The shell houses a pipette's volume counter and slides with the plunger. Heights are from its lower end.

- Spindle: 4.94 mm stem; its 9 mm collar ends at 20.5 mm, under the shell's bearing.
- Stop nut: flange 14 mm across, 2.5 mm thick, sliding between 7 and 19.5 mm without turning, against 0.15 N·m.
- Guide collar: 17.2 mm bore at its narrowest. Its key, behind and 1.4 mm wide, reaches in to 7.6 mm radius; its tip rests at 12.5 mm and moves between 7 and 26 mm. The knob must find it from 30 degrees off.
- Counter: two 8.5 mm rings from 29.6 mm, 3.7 mm apart, then the dial; a 14 mm crown starts at 41 mm. Read from the front.
- Pinions on a 1 mm axle, 5.6 mm left of the axis; lock slider on the right, 1.6 mm travel; 2 mm detent ball behind, at 6.25 mm radius.
- Pull-out force 23 N.
- Ethanol wipes; no steam.
- 20,000 a year.

Nearly everything here is position: axle, ball, lock and nut must all keep their places round one stem. Moulding puts them in one piece. Without steam, ABS will do; it shrinks little and evenly. Its resistance to repeated ethanol wipes needs a test.

The shell is 16.8 mm outside, with walls of about 1 mm. A 1.7 mm deck at 20.5 mm bears on the spindle's collar and divides nut from counter, so two cores can meet there. Posts on the deck hold axle and detent, and a curved way holds the slider. A 4 mm wide window shows the rings.

A 3.6 mm rail keeps the nut from turning. At 0.15 N·m its flank takes about 23 N on some 1.8 mm², or 13 MPa. The rail's sides are parallel, because draft there would become backlash in the volume. The 1.7 mm keyway opens to 8.6 mm at the bottom, which is 30 degrees each way.

CAD program (CadQuery, mm):

```python
"""Knob shell."""

from math import radians, sqrt, tan
import cadquery as cq

DRAFT = 0.6  # degrees, on cores and along every pull
SLOPE = tan(radians(DRAFT))
RUN = 0.06  # play of machined running fits
STROKE = 10
BLOW_OUT = 3
OVERRUN = 0.5
TIP_SEAT = 7
TIP_L = 50
CONE_Z = TIP_L - TIP_SEAT  # the cone's end, from which the pipette's heights count
ROD_TOP = CONE_Z + 171.5
COLLAR_Z = 41
COLLAR_T = 1
STEM_BORE = 5.04
SHELL_Z, SHELL_D, SHELL_L, SHELL_BORE = CONE_Z + 193, 16.8, 41.6, 14.9
DECK_Z, DECK_T = ROD_TOP + COLLAR_Z + COLLAR_T - SHELL_Z, 1.7
WINDOW_W, WINDOW_Z, WINDOW_H = 4, 25.5, 14.8
KEY_W = 1.4
KEY_R = 7.6
RAIL_W = 3.6
RAIL_R = 5.9
KEY_TOP, KEYWAY_W, FLARE_W, FLARE_L = CONE_Z + 205.5, KEY_W + 0.3, 8.6, 4  # the guide collar's key turns the knob into line as it goes in
COUNTER_Z, DIGIT_PITCH, DIGIT_D, DIGIT_BAND, TOOTH_T = CONE_Z + 222.6, 3.7, 8.5, 2, 0.8
PINION_FLANK = [(1, 0.22), (1.6, 0.28), (1.9, 0.15)]
AXLE_X = -5.6
AXLE_D = 1
AXLE_GRIP = 4.8
PINION_HUB = 1.1
PINION_FLOAT = 0.35
PINION_Z = COUNTER_Z + DIGIT_BAND + TOOTH_T + 0.1 - PINION_HUB
DIAL_Z = COUNTER_Z + 2 * DIGIT_PITCH
CROWN_Z = 4
NOTCH_MOUTH, BALL_D, BALL_Y, DETENT_L = 1.8, 2, 6.25, 4.5
BALL_Z = DIAL_Z + CROWN_Z + NOTCH_MOUTH / 2 - BALL_D / sqrt(2)
DETENT_Z = BALL_Z - 0.7 - DETENT_L
LOCK_Z = CONE_Z + 222
LOCK_X = 4.8
LOCK_TRAVEL = 1.6
WING_BAND, WAY_BAND, PARTITION_R = (5.8, 7, 3.8), (5.5, 7.27, 3.45), 4.38  # bands: inner and outer radius, x of their ends
RIDGE_Z = CONE_Z + 214.4
RIDGE_Y = 2.5
RIDGE_LAND = 0.7
CLICK = 0.35
RAMP = 2 * CLICK / (LOCK_TRAVEL - RIDGE_LAND)


def drafted(d, z0, z1, x=0, way=1):
    """A round of diameter d at z0, which widens toward z1 as a core does, or narrows (way=-1) as a boss does."""
    outline = [(0, z0), (d / 2, z0), (d / 2 + way * SLOPE * abs(z1 - z0), z1), (0, z1)]
    return cq.Workplane("XZ").polyline(outline).close().revolve(360, (0, 0, 0), (0, 1, 0)).translate((x, 0, 0))


def band(plane, inner, outer, x):
    """The part of a ring that lies beyond x."""
    y_in, y_out = sqrt(inner**2 - x**2), sqrt(outer**2 - x**2)
    return (
        cq.Workplane(plane)
        .moveTo(x, -y_in)
        .lineTo(x, -y_out)
        .threePointArc((outer, 0), (x, y_out))
        .lineTo(x, y_in)
        .threePointArc((inner, 0), (x, -y_in))
        .close()
    )


def mirrored(half):
    """The whole outline, from the points of its right half."""
    return [*half, *[(-u, v) for u, v in half[::-1]]]


deck, ridge, top = DECK_Z + DECK_T, RIDGE_Z - SHELL_Z, DIAL_Z + CROWN_Z - SHELL_Z - 0.3
deck_plane = cq.Plane((0, 0, deck), (1, 0, 0), (0, 0, 1))
top_plane = cq.Plane((0, 0, top), (1, 0, 0), (0, 0, -1))
lock_plane = cq.Plane((0, 0, LOCK_Z - SHELL_Z), (1, 0, 0), (0, 0, 1))

# the lock's prongs pass through the deck, and click over a ridge at each end of this slot
end = [(RIDGE_Y + (abs(z - ridge) - RIDGE_LAND / 2) * RAMP, z) for z in (DECK_Z, ridge - RIDGE_LAND / 2, ridge + RIDGE_LAND / 2, deck)]
slot = (
    cq.Workplane("YZ")
    .polyline(mirrored(end))
    .close()
    .extrude(SHELL_D)
    .intersect(band(cq.Plane.XY(), WAY_BAND[0] + (top - deck) * SLOPE, WAY_BAND[1] - (top - deck) * SLOPE, 0).extrude(deck))
)

# the rooms above and below the shell's deck
shell = (
    cq.Workplane("XY")
    .circle(SHELL_D / 2)
    .extrude(SHELL_L)
    .cut(drafted(SHELL_BORE, SHELL_L, deck, way=-1))
    .cut(drafted(SHELL_BORE, 0, DECK_Z, way=-1))
    .cut(drafted(2 * PINION_FLANK[2][0] + 0.2, PINION_Z - SHELL_Z, SHELL_L, x=AXLE_X))
)
shell = shell.union(drafted(DIGIT_D - 1.2, deck, COUNTER_Z - SHELL_Z - 0.05, way=-1))  # the spindle's bearing

# the axle's post
shell = shell.union(
    cq.Workplane(deck_plane)
    .center(AXLE_X - 0.55, 0)
    .rect(3.3, 3.2)
    .extrude(PINION_Z - PINION_FLOAT - SHELL_Z - deck, taper=DRAFT)
)

# the detent's post
shell = shell.union(
    cq.Workplane(deck_plane)
    .center(0.3, PARTITION_R + 3.4 / 2)
    .rect(4.4, 3.4)
    .extrude(top - deck, taper=DRAFT)
)

# the lock's housing; the partition behind its way ties both jambs together
shell = (
    shell.union(band(deck_plane, PARTITION_R, SHELL_D / 2 - 0.5, WINDOW_W / 2).extrude(top - deck, taper=DRAFT))
    .cut(band(top_plane, *WAY_BAND).extrude(top - deck, taper=DRAFT))
    .cut(band(lock_plane, WING_BAND[0], SHELL_D, LOCK_X).extrude(15))
    .cut(slot)
)

# the nut's rail has parallel flanks, for little backlash
shell = shell.union(
    cq.Workplane("YZ")
    .polyline([
        (RAIL_R + (DECK_Z - FLARE_L) * SLOPE, FLARE_L),
        (RAIL_R + 2, FLARE_L),
        (RAIL_R + 2, DECK_Z),
        (RAIL_R, DECK_Z),
    ])
    .close()
    .extrude(RAIL_W / 2, both=True)
)

shell = (
    shell.cut(cq.Workplane("XY").circle(STEM_BORE / 2).extrude(SHELL_L))
    .cut(cq.Workplane("XY", origin=(AXLE_X, 0, PINION_Z - SHELL_Z)).circle((AXLE_D + RUN) / 2).extrude(-AXLE_GRIP))
    .cut(cq.Workplane("XY", origin=(0, BALL_Y, DETENT_Z - SHELL_Z)).circle(BALL_D / 2 + 0.1).extrude(10))
)

window = (
    cq.Workplane("XZ", origin=(0, -(DIGIT_D / 2 + 1), WINDOW_Z + WINDOW_H / 2))
    .placeSketch(cq.Sketch().rect(WINDOW_W, WINDOW_H).vertices().fillet(0.5))
    .extrude(5)
)
keyway = cq.Workplane("XY", origin=(0, KEY_R - 0.25, 0)).box(
    KEYWAY_W, 2, KEY_TOP + STROKE + OVERRUN + BLOW_OUT + 0.5 - SHELL_Z, centered=(True, False, False)
)
# the keyway's mouth flares 30 degrees round each way
flare = (
    cq.Workplane("XZ")
    .polyline(mirrored([(FLARE_W / 2, 0), (KEYWAY_W / 2, FLARE_L)]))
    .close()
    .extrude(-SHELL_D)
)

result = shell.cut(window).cut(keyway).cut(flare)
```
